- Job: the push button that frees a draw-out circuit breaker from its cell. A thumb, perhaps gloved, presses it down from the front.
- It sits on the end of a painted steel lever, cut from 6 plate, on an upright tongue 6 thick, 12 long front to rear and 8 high, which rises from flat shoulders, 2 long in front and 20 behind. Datum: the tongue's middle, at shoulder level.
- The lever carries it about 8 down, against roughly 30 N.
- Room: a side wall 25 to one side of the datum; a floor 16 below it; the lever itself rises again 26 behind it.
- Indoors, dry. It must be easy to find by colour.
- 600 a year.

A thumb needs a broad, smooth face, and the side wall allows a radius of less than 25. The button is a round cap 44 across its rim, which leaves 3 to the wall, and 11 high, with a 4 radius round its top edge.

It is moulded in coloured ABS, so the colour can't wear off. Top and skirt are about 2.5 thick, hollow below, to cool evenly. Inside stands a socket with walls under 2, thinner than the top. At the root they are about 1.7 at the sides and 1.9 at the ends, up to three quarters of the top, where 60% is the usual limit for ABS, so a faint sink mark will outline the socket on the face. A thumb won't mind it.

The socket's slot is 6.8 x 13.8 at the mouth and 8.5 deep. The tongue is 8 high, so the socket stands on the lever's shoulders and the 30 N passes straight into steel. Glue only keeps the button from lifting off. The slot's width allows for the plate: 6 plate may come 0.25 over and its paint adds some 0.15, so a tongue can be 6.4 thick. A slot 6.3 wide at the mouth would narrow to 6.1 at the tongue's top, and the button would jam before it reached the shoulders. From 6.8 it narrows to 6.6 there, which clears the thickest tongue by 0.2; the glue fills the play. Slot and socket have 0.7° and 1° of draft, so the cap leaves a simple two-part mould.

CAD program (build123d, mm):

```python
"""Release button."""

import math
from build123d import *

CUT = Mode.SUBTRACT
RELEASE_T = 6


def outline(corners, mode=Mode.ADD):
    """A closed outline through corners (u, v) or (u, v, radius)."""
    turns = []
    for before, corner, after in zip([corners[-1], *corners], corners, [*corners[1:], corners[0]]):
        p, radius = Vector(corner[:2]), corner[2] if len(corner) > 2 else 0
        if radius:
            a, b = (Vector(before[:2]) - p).normalized(), (Vector(after[:2]) - p).normalized()
            half = math.acos(a.dot(b)) / 2
            turns.append((p + a * radius / math.tan(half), p + (a + b).normalized() * (radius / math.sin(half) - radius), p + b * radius / math.tan(half)))
        else:
            turns.append((p,))
    closed(turns, mode)


def closed(turns, mode):
    edges = []
    for turn, following in zip(turns, [*turns[1:], turns[0]]):
        if len(turn) == 3:
            edges.append(Edge.make_three_point_arc(*turn))
        if (turn[-1] - following[0]).length > 1e-6:
            edges.append(Edge.make_line(turn[-1], following[0]))
    face = Face(Wire(edges))
    add(face if face.normal_at().Z > 0 else -face, mode=mode)


def facing(z, way):
    """A sketch plane at the level z that faces upward (1) or downward (-1)."""
    return Plane((0, 0, z), x_dir=(way, 0, 0), z_dir=(0, 0, way))


def turned(profile):
    """A piece turned about z from its half section (r, z)."""
    with BuildPart() as piece:
        with BuildSketch(Plane.XZ):
            outline(profile)
        revolve(axis=Axis.Z)
    return piece.part


with BuildPart() as button:
    add(turned([(19.5, 0), (22, 0), (21.5, 11, 4), (0, 11), (0, 8.5), (19.1, 8.5, 1.5)]))
    with BuildSketch(facing(8.5, -1)):  # its socket on the lever's toe
        RectangleRounded(RELEASE_T + 4, 17.4, 2)
    extrude(amount=8.5, taper=1)
    fillet(button.edges().filter_by_position(Axis.Z, 8.4, 8.6).filter_by(lambda edge: edge.length < 20), 0.8)
    with BuildSketch():
        RectangleRounded(RELEASE_T + 0.8, 13.8, 0.8)  # takes thick plate and its paint
    extrude(amount=8.5, taper=0.7, mode=CUT)
    fillet(button.edges(Select.LAST).group_by(Axis.Z)[-1], 0.5)

result = button.part
```
